A hydraulic valve bank of 8 kg needs a firm place beside the main beam of a drill, where its hoses can reach it. Taking heights from the ground and distances from the machine's centre plane, the beam's side is at 80 mm and is flat from 88 to 178 mm high. The bank's two M8 threads are at 207 mm out, heights 260 and 500, on the part's rear face. On its front face sits a small electrical detector with two M6 bolts, also 207 mm out, at 322 and 438. Allow for 3 g jolts along the machine, in rain and mud. One per machine, 60 a year.

Valve and detector share one centre line, so a single upright plate can carry them back to back. It is 8 mm S355, laser-cut as an L: a short arm welded to the beam over 80 mm of height, and an upright 76 mm wide rising to 683 mm.

A 3 g jolt on 8 kg is 235 N. Acting 208 mm above the inner corner, it bends the upright with about 60 MPa, and it twists the arm with about 40 MPa of shear. Both are low, which leaves room for the hoses' pull. The inner corner has a 20 mm radius, since the stress turns there.

Two 9 mm holes take the valve's bolts from the front. The detector's M6 holes are tapped in the plate, because the valve covers the back and no nut could be reached. Above the valve there are two more holes, 9 and 36 mm. Nothing is fixed to them, so both can be left out, and the upright can end at 530 mm.

The model, in FreeCAD:

```python
"""Valve stand, drawn flat: x runs from the machine's centre plane, negative on the stand's side, and y up from the ground; z = 0 is the rear face."""

import math
import FreeCAD as App
import Part
from FreeCAD import Vector

UP = Vector(0, 0, 1)
CLEAR = {3: 3.4, 4: 4.5, 6: 6.6, 8: 9, 10: 11, 12: 13.5, 16: 17.5}  # clearance holes for metric threads, by thread size
BEAM_W = 160
STAND_T = 8
VISE_VALVE_X = -207
VISE_VALVE_Z = (260, 500)
DETECTOR_Z, DETECTOR_EARS = 380, (-58, 58)


def outline(*corners):
    """A face through corners (x, y) or (x, y, radius)."""
    points, turns = [Vector(c[0], c[1], 0) for c in corners], []
    for k, (corner, p) in enumerate(zip(corners, points)):
        r = corner[2] if len(corner) > 2 else 0
        if not r:
            turns.append((p,))
            continue
        a, b = (points[k - 1] - p).normalize(), (points[(k + 1) % len(points)] - p).normalize()
        half = a.getAngle(b) / 2
        reach = r / math.tan(half)
        turns.append((p + a * reach, p + (a + b).normalize() * (r / math.sin(half) - r), p + b * reach))
    edges = []
    for turn, following in zip(turns, turns[1:] + turns[:1]):
        if len(turn) == 3:
            edges.append(Part.Arc(*turn).toShape())
        if (following[0] - turn[-1]).Length > 1e-6:
            edges.append(Part.LineSegment(turn[-1], following[0]).toShape())
    return Part.Face(Part.Wire(edges))


def holes(shape, d, *places):
    for x, y in places:
        shape = shape.cut(Part.makeCylinder(d / 2, STAND_T + 2, Vector(x, y, -1)))
    return shape


root, inner, outer = -BEAM_W / 2, VISE_VALVE_X + 38, VISE_VALVE_X - 38
p = outline((root, 92), (root, 172), (inner, 172, 20), (inner, 683, 8), (outer, 683, 8), (outer, 120, 30)).extrude(UP * STAND_T)
p = holes(p, CLEAR[8], *[(VISE_VALVE_X, z) for z in (*VISE_VALVE_Z, 560)])
p = holes(p, 36, (VISE_VALVE_X, 625))
p = holes(p, 6, *[(VISE_VALVE_X, DETECTOR_Z + z) for z in DETECTOR_EARS])

result = p
Part.show(result)
```
